Background: a torch grip lies in a cradle and a jaw clamps it from above. This plate is the cradle's nozzle-end side and returns the clamping force to the arm beneath. Datum: midway between the cradle's two bars, on the line of their axes; y across the grip, z up.

- Bars: 5.95 mm journals at y = ±26, z = 0. They turn by hand, and each pulls up with 875 N. They enter from the inner side.
- Arm: a plate 7.94 mm thick, centred on y = 0 and square to this one. The root of its downward slot, at z = −45, takes the force; its lower edge is at z = −55.
- An M3 set screw in the arm meets the outer face at y = 0, z = −50.5, pointing inward and 20° upward.
- Grip to be cleared: 31.5 mm wide down to z = −29, narrowing to 8 mm at z = −39.
- Spatter and dust; 400 a year.

The pull at two points and the push between them make this a U in bending, worst under the arm. I cut it by laser from 4.76 mm plate and keep 10 mm of depth below the slot's root. If the slot's flanks carry nothing, the stress is 875 × 24 / 79 = 265 MPa. That rules out 6061-T6, which yields near 275 MPa; 7075-T6 has about 500.

The slot opens upward, so the bars pull its root against the arm. It is milled 7.97 mm wide with relieved corners, and the vee above it serves as its lead-in. The vee also follows the narrowing grip, below an opening 32 mm wide.

Each prong ends in an eye of 6 mm radius, reamed to 6 H7 and countersunk on the inner face where the journals enter. A drilled dimple takes the set screw. It lies near the middle of the 10 mm band, where bending stress is low.

CAD program (OpenSCAD, mm):

```openscad
// Left cradle plate, lying on its outer face: x runs across the grip (the brief's y), y up (the brief's z) and z inward.
//
// The finished plate has its origin on the line of the bars' axes; the heights among the constants count from 135 mm below that line.

$fn = 192;
eps = 0.01;

LEAD_IN = 0.4;
ARM_T = 7.94;
PLATE_T = 4.76;
LAP_PLAY = 0.03;  // both flanks together, over the measured thickness of the lot's plate
// in a slot's corners; centre from the flank and from the root
RELIEF_R = 1;
RELIEF_IN = 0.5;
RELIEF_UP = 0.8;
LAP_SLANT = 20;
DIMPLE_D = 3.2;
DIMPLE_DEPTH = 2;
CRADLE_DIMPLE_Z = 84.5;
HEAD_Z = 80;
LEFT_LAP_Z = 90;
BAR_Y = 26;
BAR_Z = 135;
BAR_D = 12;
EYE_R = BAR_D / 2;
EYE_BLEND = 20;
CRADLE_CORNER = 21;
MOUTH = 32;
TIP_R = 2;
// left plate
VEE_TOP = 105;
VEE_FLOOR = 94.5;
VEE_R = 5;
EYE_HOLE = 6;  // H7
DRILL_POINT = 0.3;  // of the drill's diameter, at 118 degrees

top = BAR_Z + EYE_R;

module both_sides() {
    children();
    mirror([1, 0]) children();
}

// A slot for a plate of that thickness, rising from its root at the origin, with relieved corners.
module lap_slot(mate, depth) {
    half = (mate + LAP_PLAY) / 2;
    translate([-half, 0]) square([2 * half, depth + 1]);
    both_sides()
        translate([half - RELIEF_IN, RELIEF_UP]) circle(RELIEF_R);
}

module vee_opening() {
    slope = atan2(VEE_TOP - VEE_FLOOR, MOUTH / 2 - ARM_T / 2);
    hull() {
        polygon([
            [-ARM_T / 2, VEE_FLOOR], [ARM_T / 2, VEE_FLOOR],
            [MOUTH / 2, BAR_Z + BAR_D], [-MOUTH / 2, BAR_Z + BAR_D]
        ]);
        both_sides()
            translate([MOUTH / 2 - VEE_R, VEE_TOP + VEE_R * tan((90 - slope) / 2)])
                circle(VEE_R);
    }
}

// An eye, blended into the outer edge of its prong.
module eye() {
    drop = sqrt(pow(EYE_R + EYE_BLEND, 2) - pow(EYE_BLEND, 2));
    sweep = atan2(drop, EYE_BLEND);
    steps = 32;
    translate([BAR_Y, BAR_Z]) {
        circle(EYE_R);
        polygon(concat(
            [[0, 0], [-EYE_R, 0], [-EYE_R, -drop]],
            [for (i = [0 : steps])
                let (a = 180 - sweep * i / steps)
                [EYE_BLEND + EYE_BLEND * cos(a), -drop + EYE_BLEND * sin(a)]]
        ));
    }
}

// What rounds a prong's inner top corner.
module tip_rounding() {
    translate([MOUTH / 2 + TIP_R, top - TIP_R])
        difference() {
            translate([-TIP_R - eps, 0]) square(TIP_R + eps);
            circle(TIP_R);
        }
}

// A U with an eye on each prong.
module cradle_outline() {
    translate([0, -BAR_Z])
        difference() {
            union() {
                hull() {
                    both_sides()
                        translate([BAR_Y - CRADLE_CORNER, HEAD_Z + CRADLE_CORNER])
                            circle(CRADLE_CORNER);
                    translate([-BAR_Y, top - EYE_R]) square([2 * BAR_Y, EYE_R]);
                }
                both_sides() eye();
            }
            vee_opening();
            both_sides() tip_rounding();
        }
}

// The dimple for the lap screw, drilled from the origin down along -z.
module dimple() {
    rotate_extrude()
        polygon([
            [0, -DIMPLE_DEPTH - DRILL_POINT * DIMPLE_D],
            [DIMPLE_D / 2, -DIMPLE_DEPTH],
            [DIMPLE_D / 2, DIMPLE_DEPTH],
            [0, DIMPLE_DEPTH]
        ]);
}

module eye_hole() {
    translate([0, 0, -eps])
        cylinder(d = EYE_HOLE, h = PLATE_T + 2 * eps);
    translate([0, 0, PLATE_T - LEAD_IN])
        cylinder(r1 = EYE_HOLE / 2, r2 = EYE_HOLE / 2 + LEAD_IN + eps, h = LEAD_IN + eps);
}

difference() {
    linear_extrude(PLATE_T)
        difference() {
            cradle_outline();
            translate([0, LEFT_LAP_Z - BAR_Z])
                lap_slot(ARM_T, VEE_FLOOR - LEFT_LAP_Z);  // the vee is its lead-in
        }
    translate([0, CRADLE_DIMPLE_Z - BAR_Z, 0])
        rotate([180 - LAP_SLANT, 0, 0])
            dimple();
    for (x = [-BAR_Y, BAR_Y])
        translate([x, 0, 0]) eye_hole();
}
```
